This part hangs at the front of a crawler's parallelogram lift and holds the camera head level. Datum: the arms' front pivot, mid-width.

- Arm pins, 25 across, end 10.5 inside the flanks and turn in flanged bushes: 28 outside, 9.5 long, flanges on flanks at ±35, each with a 28 x 1.5 O-ring. A 4 mm lead enters through one pin.
- Links, 12 wide, run beside the flanks on M6 shoulder screws, 22 back and 46 up. The lift must stop at 66 degrees against them, under 30 N m.
- Pan drive: seats 40 forward, on an axis 10 up. Spigot 60 x 18; flange 70 x 90 with M4 screws at ±30, ±39. Behind the spigot it stays within a 58.4 circle, 40 wide with corners rounded by 9, to 77 from the seat, and leaves room below its motor for the lead's loop.
- M8 x 1 gas valve, reached from behind. 1 bar inside.
- Folded, the deck lies 42 below; leave room for rubber buffers.
- Knock: 660 N sideways, 228 forward.
- 150 a year.

Pivots, links and pan drive meet here at right angles, and the inside must hold gas. One block of 6061, milled from five sides, does this without a joint.

The block is 70 wide, 94 high and 87 long. The pan drive's room is 42 wide, which leaves 14 mm walls, enough for bush seats 11.2 deep. Each seat has a wider mouth for its O-ring. Behind it a 12 mm hole on the pivot's axis opens into the room, so the lead enters where it only twists.

The room stops 8 mm short of the back, and that wall takes the valve's thread. The underside lies 35 below the pivot, so 7 mm is left for the buffers.

Seats for two 6 mm stop pins lie where the links arrive at 66 degrees, 24 mm along from the link pivots. There 30 N m becomes 1,250 N, or 625 N a pin. Between the links the top is cut down by 14 mm to save weight.

The part in FreeCAD (millimetres):

```python
"""Head carrier."""

import FreeCAD as App
import Part
from FreeCAD import Vector
from math import atan2, cos, radians, sin, sqrt

LEFT, RIGHT = 1, -1
SIDES = (LEFT, RIGHT)
FORE = (0, -1, 0)
AFT = (0, 1, 0)
PITCH = {2: 0.4, 2.5: 0.45, 3: 0.5, 4: 0.7, 5: 0.8, 6: 1, 8: 1.25}  # ISO 261 coarse
GROOVES = {1.5: (2, 1.2), 2: (2.7, 1.5)}  # O-ring cord: groove width and depth
LEAD_IN = 0.5
TIGHT = 0.03
RECESS_R = 10
EDGE = 1.5
LINK_UP = 46
LINK_BACK = 22
LIFT_RANGE = 66
LINK_W = 12
BOX_HALF = 35  # half the carrier's width
BUSH_D = 28
BUSH_L = 11
GLAND_D, GLAND_DEPTH = BUSH_D + 2 * GROOVES[1.5][1], 2.5  # for the O-ring that seals and grips a bush's outside
CARRIER_TOP, CARRIER_R, PAN_UP = 59, 8, 10
CARRIER_LOW, CARRIER_FRONT, CARRIER_BACK, CARRIER_SKIN = -35, -40, 47, 8
CARRIER_BORE, CARRIER_SEAT, CARRIER_ROOM = 60, 20, 21
SADDLE_HALF, SADDLE_FRONT, SADDLE_FLOOR = 17, -28, 45  # relief between the links
STOP_D, STOP_ALONG = 6, 24  # the links meet these pins at the top of the stroke
STOP_Y = LINK_BACK + STOP_ALONG * cos(radians(LIFT_RANGE)) - (LINK_W + STOP_D) / 2 * sin(radians(LIFT_RANGE))
STOP_Z = LINK_UP - STOP_ALONG * sin(radians(LIFT_RANGE)) - (LINK_W + STOP_D) / 2 * cos(radians(LIFT_RANGE))
PAN_SCREW = (30, 39)


def bore(at, section):
    """Tools for like holes. at: (mouth, way out) of each; section: (diameter, z) corners of the half section."""
    points = [Vector(d / 2, 0, z) for d, z in section]
    face = Part.Face(Part.makePolygon(points + points[:1]))
    tool = face.revolve(Vector(0, 0, 0), Vector(0, 0, 1), 360)
    places = [App.Placement(Vector(*point), App.Rotation(Vector(0, 0, 1), Vector(*way))) for point, way in at]
    return [tool.transformed(place.toMatrix()) for place in places]


def drilled(at, d, depth):
    return bore(at, [(0, 0), (d, 0), (d, -depth), (0, -depth)])


def tapped(at, m, depth):
    """Blind tapped holes, with the pointed pilot that is drilled ahead of the tap."""
    d, deep = round(m - PITCH[m] + 0.01, 1), depth + 2 * PITCH[m]
    return bore(at, [(0, 0), (m, 0), (m, -depth), (d, -depth), (d, -deep), (0, -deep - 0.3 * d)])


def seat(at, d, depth):
    """Countersunk fits; small ones are reamed after a deeper pilot."""
    lead = LEAD_IN if d > 6 else 0.3
    wall = [(0, 0), (d + 2 * lead, 0), (d, -lead), (d, -depth)]
    if d < 8:
        pilot, deep = round(d - 0.2, 1), depth + 0.8
        return bore(at, wall + [(pilot, -depth), (pilot, -deep), (0, -deep)])
    return bore(at, wall + [(0, -depth)])


def facing(way, points):
    return [(point, way) for point in points]


def flanks(x, points, sides=SIDES):
    """The same (y, z) places on the faces at +x and -x."""
    return [((s * x, y, z), (s, 0, 0)) for s in sides for y, z in points]


def corners(x, y):
    return [(i * x, j * y) for i in (-1, 1) for j in (-1, 1)]


PAN_SCREW_SPOTS = corners(*PAN_SCREW)
CARRIER_MOUTH = seat(facing(FORE, [(0, CARRIER_FRONT, PAN_UP)]), CARRIER_BORE, CARRIER_SEAT)
CARRIER_PAN_TAPS = tapped(facing(FORE, [(x, CARRIER_FRONT, PAN_UP + z) for x, z in PAN_SCREW_SPOTS]), 4, 9.5)
CARRIER_GLANDS = seat(flanks(BOX_HALF, [(0, 0)]), GLAND_D, GLAND_DEPTH)
CARRIER_BUSHES = drilled(flanks(BOX_HALF - GLAND_DEPTH, [(0, 0)]), BUSH_D, BUSH_L - GLAND_DEPTH + 0.2)
CARRIER_LEAD_HOLES = drilled(flanks(BOX_HALF - BUSH_L, [(0, 0)]), 12, 6)
CARRIER_LINK_TAPS = tapped(flanks(BOX_HALF, [(LINK_BACK, LINK_UP)]), 6, 12.5)
CARRIER_STOPS = seat(flanks(BOX_HALF, [(STOP_Y, STOP_Z)]), STOP_D - TIGHT, 8)
CARRIER_VALVE_TAP = drilled(facing(AFT, [(0, CARRIER_BACK, -6)]), 8, CARRIER_SKIN)


def carrier_room_outline():
    """A circle with flattened sides and rounded corners, on the carrier's front."""
    r, corner_r = CARRIER_BORE / 2 - 0.3, 10
    # centre of a corner's arc, its end on the circle and its middle
    cx = CARRIER_ROOM - corner_r
    cz = sqrt((r - corner_r) ** 2 - cx ** 2)
    tx, tz = cx * r / (r - corner_r), cz * r / (r - corner_r)
    half = atan2(cz, cx) / 2
    mx, mz = cx + corner_r * cos(half), cz + corner_r * sin(half)
    edges = []
    for s in (1, -1):
        def at(x, z):
            return Vector(s * x, CARRIER_FRONT, PAN_UP + s * z)

        edges += [
            Part.Arc(at(-tx, tz), at(0, r), at(tx, tz)).toShape(),
            Part.Arc(at(tx, tz), at(mx, mz), at(CARRIER_ROOM, cz)).toShape(),
            Part.LineSegment(at(CARRIER_ROOM, cz), at(CARRIER_ROOM, -cz)).toShape(),
            Part.Arc(at(CARRIER_ROOM, -cz), at(mx, -mz), at(tx, -tz)).toShape(),
        ]
    return Part.Face(Part.Wire(edges))


def make_saddle():
    length = CARRIER_BACK + 20 - SADDLE_FRONT
    saddle = Part.makeBox(2 * SADDLE_HALF, length, CARRIER_TOP - SADDLE_FLOOR, Vector(-SADDLE_HALF, SADDLE_FRONT, SADDLE_FLOOR))
    return saddle.makeFillet(RECESS_R, [e for e in saddle.Edges if e.BoundBox.ZLength > 1])


def make_head_carrier():
    """Hangs level between arms and links, and houses the pan drive. Origin on the arms' front pivot."""
    carrier = Part.makeBox(2 * BOX_HALF, CARRIER_BACK - CARRIER_FRONT, CARRIER_TOP - CARRIER_LOW, Vector(-BOX_HALF, CARRIER_FRONT, CARRIER_LOW))
    carrier = carrier.makeFillet(CARRIER_R, [e for e in carrier.Edges if e.BoundBox.YLength > 1])
    carrier = carrier.makeChamfer(2 * EDGE, [e for e in carrier.Edges if e.CenterOfMass.y > CARRIER_BACK - 0.01])
    room = carrier_room_outline().extrude(Vector(0, CARRIER_BACK - CARRIER_FRONT - CARRIER_SKIN, 0))
    carrier = carrier.cut(room).cut(make_saddle())
    for tools in (CARRIER_MOUTH, CARRIER_PAN_TAPS, CARRIER_GLANDS, CARRIER_BUSHES, CARRIER_LEAD_HOLES, CARRIER_LINK_TAPS, CARRIER_STOPS, CARRIER_VALVE_TAP):
        carrier = carrier.cut(tools)
    return carrier.removeSplitter()


result = make_head_carrier()
Part.show(result)
```
